- Clamps two bearings on a hollow shaft and carries the angle sensor's magnet.
- Datum: rear face of the rear bearing; distances in millimetres, rearward.
- Bearing: inner ring 40 to 43.6 diameter turns; shields and outer ring, from 43.9 outward, stand still.
- Shaft: aluminium 6061-T6; thread M39 × 0.75, from 0.4 to 3.3.
- Magnet: epoxy-bonded ring, 42 × 37 × 6, front face at 3.8. It must run true and come off with this part.
- Fixed circuit board, bore 43, from 7.3 to 8.9; sensor at radius 24.
- Housing bore: 52 up to 1.1, then at least 62.
- Fitted and removed from the rear, with the magnet in place and the board off.
- Holds a spring preload of up to 135 N; warms with the motor.
- Yearly need: 1,000.

The ring is of aluminium 6061-T6 like the shaft, so that both threads grow alike with heat. It is also non-magnetic and leaves the sensor's field alone. The magnet grows only about half as much: 80 K warmer, the recess has drawn some 0.02 mm away from it all round, so the adhesive must be an elastic one.

A raised face, 0.3 mm high and 43.6 mm across, presses on the inner ring only. Behind it the flange widens to 48 mm. Bearing face and thread are turned in one chucking, so that the clamp is square. The M39 × 0.75 thread is masked from the anodising to keep its fit.

The magnet sits in a 42.1 mm recess, 0.8 mm deep, with 0.05 mm all round for adhesive. The lip round it ends 2.7 mm before the board.

Four slots, 4 mm wide and 1.2 mm deep, take a castle socket. They begin at radius 22.1, outside magnet and lip, so the tool passes over both.

The part in OpenSCAD (millimetres):

```openscad
// Lock ring. Z runs forward from the motor's rear face; the brief's datum, the bearing's rear face, lies at z = 12.3.

$fn = 192;
eps = 0.01;

LEAD_IN = 0.3;
SEAM = 0.15;
BOND = 0.05;  // play for adhesive
BEARING_W = 7;
INNER_RING_OD = 43.6;
RIB_Z = 20.3;
SPRING_H = 1;
LOWER_BEARING_Z = RIB_Z - SPRING_H - BEARING_W;
LOCK_THREAD_D = 39;
ENCODER_OD = 42;
ENCODER_T = 6;
SENSOR_Z = 5.5;
LOCK_OD = 48;
LOCK_FLANGE_Z = 9.3;
LOCK_FACE_H = 0.3;  // the raised face bears on the inner ring only
LOCK_LIP_D = 43.8;
LOCK_LIP_H = 0.8;
// for a castle socket that passes over the magnet
LOCK_SLOTS = 4;
LOCK_SLOT_W = 4;
LOCK_SLOT_DEPTH = 1.2;
LOCK_SLOT_R = 22.1;
LOCK_SLOT_FILLET = 1;
ENCODER_SEAT_Z = SENSOR_Z + ENCODER_T / 2;
ENCODER_SEAT_D = ENCODER_OD + 2 * BOND;
LOCK_Z = ENCODER_SEAT_Z - LOCK_LIP_H;

// Corners: [diameter, z, chamfer]
LOCK_OUTSIDE = [
    [LOCK_LIP_D, LOCK_Z, SEAM],
    [LOCK_LIP_D, LOCK_FLANGE_Z, 0],
    [LOCK_OD, LOCK_FLANGE_Z, LEAD_IN],
    [LOCK_OD, LOWER_BEARING_Z - LOCK_FACE_H, SEAM],
    [INNER_RING_OD, LOWER_BEARING_Z - LOCK_FACE_H, 0],
    [INNER_RING_OD, LOWER_BEARING_Z, 0]
];
LOCK_INSIDE = [
    [ENCODER_SEAT_D, LOCK_Z, LEAD_IN],
    [ENCODER_SEAT_D, ENCODER_SEAT_Z, 0],
    [LOCK_THREAD_D, ENCODER_SEAT_Z, SEAM],
    [LOCK_THREAD_D, LOWER_BEARING_Z, SEAM]
];

function point(corner) = [corner[0] / 2, corner[1]];

// The point at a distance from a towards b.
function towards(a, b, distance) = a + distance * (b - a) / norm(b - a);

// The sketch that a turned piece is revolved from.
module half_section(outside, inside) {
    corners = concat(outside, [for (i = [len(inside) - 1 : -1 : 0]) inside[i]]);
    n = len(corners);
    polygon([
        for (i = [0 : n - 1])
            let (p = point(corners[i]), size = corners[i][2])
            for (j = size > 0 ? [n - 1, 1] : [0])
                j == 0 ? p : towards(p, point(corners[(i + j) % n]), size)
    ]);
}

module slot() {
    translate([LOCK_SLOT_R, -LOCK_SLOT_W / 2, LOCK_FLANGE_Z - eps])
        linear_extrude(LOCK_SLOT_DEPTH + eps)
            offset(r = LOCK_SLOT_FILLET)
                offset(delta = -LOCK_SLOT_FILLET)
                    square(LOCK_SLOT_W);
}

difference() {
    rotate_extrude()
        half_section(LOCK_OUTSIDE, LOCK_INSIDE);
    for (i = [0 : LOCK_SLOTS - 1])
        rotate([0, 0, i * 360 / LOCK_SLOTS])
            slot();
}
```
